Please design the outlet connection of a small vacuum pump. It leads gas from a duct in the pump's aluminium base to a backing hose with a KF16 flange (ISO 2861), closed by the usual clamp.

The base offers a flat spot face, 25.5 mm across, as datum. Behind it the hole flares from 22.4 mm to a smooth 21 mm bore, then has an M20 x 1 thread from 3.9 to 15.8 mm deep. The duct crosses the hole's inner end; its far wall is 22.5 mm deep, and 9 mm of its 10 mm width should stay open.

Inside there is 0.1 mbar, outside plain air. Customers clamp and unclamp the hose many times, and the joint in the base must not turn or leak when they do. Our partner shop will make 3,000 a year and fit them by hand.

The flange face is clamped again and again, and a scratch across it leaks. Stainless 304 resists that better than aluminium, and the part is turned from bar in one piece.

Outside, it follows KF16: 30 mm across, a 3 mm rim, a back at 15 degrees and a recess 17.2 mm wide and 2.5 mm deep. The bore is 15 mm. Between flange and collar, 7.7 mm of 20 mm tube leaves room for the clamp.

The 25 mm collar tightens flat on the spot face, so the seal's squeeze is fixed by sizes and not by torque. An O-ring of 2 mm cord sits in a groove 18 mm across. In the 21 mm bore it has 1.5 mm, a squeeze of 25%. The flared mouth is wider than the ring's 22 mm, so it goes in uncut.

The shank is 13.5 mm long. This gives nine turns of thread and reaches only 1 mm into the duct. A 2.5 mm hole in the collar takes a hook spanner.

The model, in build123d:

```python
"""Foreline stub."""

from collections import namedtuple
from math import radians, tan
from build123d import *

Groove = namedtuple("Groove", "root z width")
Thread = namedtuple("Thread", "d pitch angle", defaults=[60])
M20F = Thread(20, 1)
EDGE, LEAD_IN = 0.3, 0.7  # chamfers: broken edge, start of a thread
SEAL_LEAD_IN = 1.2


def section(*corners, foot=0):
    """Half section of a round piece from corners (diameter, height[, chamfer]): out, up the outside, down the inside."""
    spots = [Vector(d / 2, z - foot) for d, z, *_ in corners]
    points = []
    for k, (spot, corner) in enumerate(zip(spots, corners)):
        neighbours = spots[k - 1], spots[(k + 1) % len(spots)]
        points += [spot + (n - spot).normalized() * corner[2] for n in neighbours] if any(corner[2:]) else [spot]
    return [(round(p.X, 4), round(p.Y, 4)) for p in points]


PIN_HOLE_D = 2.5
PIN_HOLE_DEPTH = 2.5
BODY_D = 91
PORT_Z = 41.5
KF_D, KF_RIM, KF_TAPER, KF_RECESS_D, KF_RECESS_H, KF_TUBE_D = 30, 3, 15, 17.2, 2.5, 20
STUB_L, STUB_BORE, STUB_COLLAR_D, STUB_COLLAR_L, HOOK_HOLE_AT = 21, 15, 25, 9, 6
STUB_SHANK = 13.5
STUB_GROOVE = Groove(18, -3.9, 2.7)
STUB_MOUTH_D = 21
STUB = section(
    (STUB_BORE, -STUB_SHANK), (M20F.d, -STUB_SHANK, LEAD_IN), (M20F.d, -SEAL_LEAD_IN),
    (STUB_MOUTH_D - 0.2, -SEAL_LEAD_IN), (STUB_MOUTH_D - 0.2, 0), (STUB_COLLAR_D, 0), (STUB_COLLAR_D, STUB_COLLAR_L),
    (KF_TUBE_D, STUB_COLLAR_L), (KF_TUBE_D, STUB_L - KF_RIM - (KF_D - KF_TUBE_D) / 2 * tan(radians(KF_TAPER))), (KF_D, STUB_L - KF_RIM),
    (KF_D, STUB_L, EDGE), (KF_RECESS_D, STUB_L, 0.2), (KF_RECESS_D, STUB_L - KF_RECESS_H), (STUB_BORE, STUB_L - KF_RECESS_H))


def port(angle, radius, z=PORT_Z):
    """A plane on the side of a round piece about z, here the collar: its own z points outward, its y up the piece."""
    out = Vector(1, 0).rotate(Axis.Z, angle)
    return Plane(out * radius + (0, 0, z), x_dir=out.rotate(Axis.Z, 90), z_dir=out)


def turned(half_section, *grooves):
    """A half section revolved about z, less its outside grooves."""
    with BuildPart() as part:
        with BuildSketch(Plane.XZ):
            Polygon(*half_section, align=None)
            for groove in grooves:
                with Locations((groove.root / 2, groove.z)):
                    Rectangle(BODY_D, groove.width, align=Align.MIN, mode=Mode.SUBTRACT)
        revolve(axis=Axis.Z)
    return part.part


with BuildPart() as stub:
    add(turned(STUB, STUB_GROOVE))
    with Locations(port(90, STUB_COLLAR_D / 2, HOOK_HOLE_AT)):  # for a hook spanner
        Hole(PIN_HOLE_D / 2, PIN_HOLE_DEPTH)

result = stub.part
```
